This is the tilting joint of a water monitor: water at 6 bar enters along the level tilt axis and leaves at right angles into a barrel of 30 mm bore, which screws in with M36 x 1.5 and seats 26 mm from the tilt axis. Along that axis from the barrel's line, two 40 x 52 x 7 mm bearings have their inner faces at ±24 mm; the wet end runs in an O-ring at 37 to 41 mm, and the other end carries a worm wheel of 40 mm bore with a 5 mm key from -31 to -60 mm and an encoder ring of 40 mm bore from -72.5 to -83 mm. A slot 6.2 mm wide and 5 mm deep in the cheek beside the dry bearing, whose face is at -24 mm, runs at 31.5 mm radius on the side opposite the barrel, and must stop the tilt at both ends, with the barrel 4° above level and 92° below it; the loads are 754 N of water thrust toward the dry end, 175 N of recoil along the barrel and 30 N·m from the wheel, for 60 joints a year.

Water, bearings and drive all share one axis, so the piece is turned from stainless bar, with the barrel's port and the keyway milled afterwards. 304 needs no coating where the O-ring rubs.

The middle is 74 mm in diameter. That leaves metal round the M36 thread and room for a 6 mm stop pin at 31.5 mm radius. A flat at 26 mm seats the barrel, with a recess for its O-ring ahead of the thread. Shoulders of 44 mm bear on the inner rings, so the 754 N of thrust goes straight into the dry bearing.

The wet bore is 30 mm, like the barrel's. It ends in a 12 mm solid web, and beyond that a 25 mm bore only saves weight. Under the keyway 4.5 mm of wall remains. At 30 N·m the key presses with 1,500 N on 3 x 11 mm, or 45 MPa. A circlip groove holds the wheel, and a small flat takes the encoder ring's set screw.

The model, in CadQuery:

```python
"""Tee. Along z, its wet end up; the barrel leaves along +x."""

import cadquery as cq

WATER_D = 30  # bore of the waterway
PIPE_D = 40
PIPE_SLIDE = 39.96
CLIP_GROOVE = 37.5
CLIP_W = 1.85
KEY_W = 5
KEY_DEEP = 3
WORM_H = 19
WHEEL_FACE = 14
WHEEL_TOP = WORM_H + WHEEL_FACE / 2
WORM_KEY_Z, WORM_KEY_L = 14, 16
RING_TOP = 49
RING_SCREW_Z = 41.5
RING_FLAT = 19.5
YOKE_Y = 24
DRY_T = 10
TRUNNION_Y = 44
DRY_Y = -YOKE_Y - DRY_T
TEE_D, TEE_FLAT, TEE_THREAD, TEE_SEAT = 74, 26, 36, (36.2, 2.5)  # seat of the barrel's O-ring, clear of the thread
TEE_END = -DRY_Y + RING_TOP
TILT_PIN = (6, 14)
TILT_PIN_R = 31.5
TILT_PIN_DEEP = 9
TEE = [(0, -18), (WATER_D, -18), (WATER_D, TRUNNION_Y, 0.5), (PIPE_SLIDE, TRUNNION_Y, 1.5), (PIPE_SLIDE, 32), (PIPE_D, 31), (PIPE_D, YOKE_Y), (44, YOKE_Y), (44, YOKE_Y - 1), (TEE_D, YOKE_Y - 1, 0.5),
       (TEE_D, 1 - YOKE_Y, 0.5), (44, 1 - YOKE_Y), (44, -YOKE_Y), (PIPE_D, -YOKE_Y), (PIPE_D, -31), (PIPE_SLIDE, -32), (PIPE_SLIDE, DRY_Y - WHEEL_TOP), (CLIP_GROOVE, DRY_Y - WHEEL_TOP),
       (CLIP_GROOVE, DRY_Y - WHEEL_TOP - CLIP_W), (PIPE_SLIDE, DRY_Y - WHEEL_TOP - CLIP_W), (PIPE_SLIDE, -TEE_END, 1.5), (25, -TEE_END, 0.5), (25, -30), (0, -30)]


def corners(profile):
    """The radii and heights round a turned half section, with its chamfers cut."""
    points = []
    for before, (d, z, *cut), after in zip(profile[-1:] + profile[:-1], profile, profile[1:] + profile[:1]):
        here = cq.Vector(d / 2, z)
        ways = [(cq.Vector(other[0] / 2, other[1]) - here).normalized() for other in (before, after)]
        points += [here + way * cut[0] for way in ways] if cut else [here]
    return [(p.x, p.y) for p in points]


def keyway(z, width, length, floor):
    """A round-ended keyway along z, in the +x side of a shaft."""
    return cq.Workplane("YZ", origin=(floor, 0, z)).slot2D(length, width, 90).extrude(5)


def ring_flat(z):
    """For an encoder ring's set screw, on the +x side of a pipe."""
    return cq.Workplane("YZ", origin=(RING_FLAT, 0, z)).rect(18, 7).extrude(1)


TEE_KEYWAY = (DRY_Y - WORM_KEY_Z, KEY_W, WORM_KEY_L, PIPE_D / 2 - KEY_DEEP)
TILT_PIN_AT = (-TILT_PIN_R, 0, 1 - YOKE_Y)

barrel_face = cq.Workplane("YZ", origin=(TEE_FLAT, 0, 0))

tee = (
    cq.Workplane("XZ")
    .polyline(corners(TEE))
    .close()
    .revolve(360, (0, 0), (0, 1))
    .cut(barrel_face.rect(2 * TEE_D, 2 * YOKE_Y).extrude(TEE_D))
    .cut(barrel_face.circle(TEE_SEAT[0] / 2).extrude(-TEE_SEAT[1]))
    .cut(barrel_face.circle(TEE_THREAD / 2).extrude(-15))  # M36 x 1.5
    .cut(barrel_face.circle((TEE_THREAD - 1.5) / 2).extrude(-18))
    .cut(keyway(*TEE_KEYWAY))
    .cut(ring_flat(DRY_Y - RING_SCREW_Z))
    .cut(cq.Workplane("XY", origin=TILT_PIN_AT).circle(TILT_PIN[0] / 2).extrude(TILT_PIN_DEEP))
)

result = tee
```
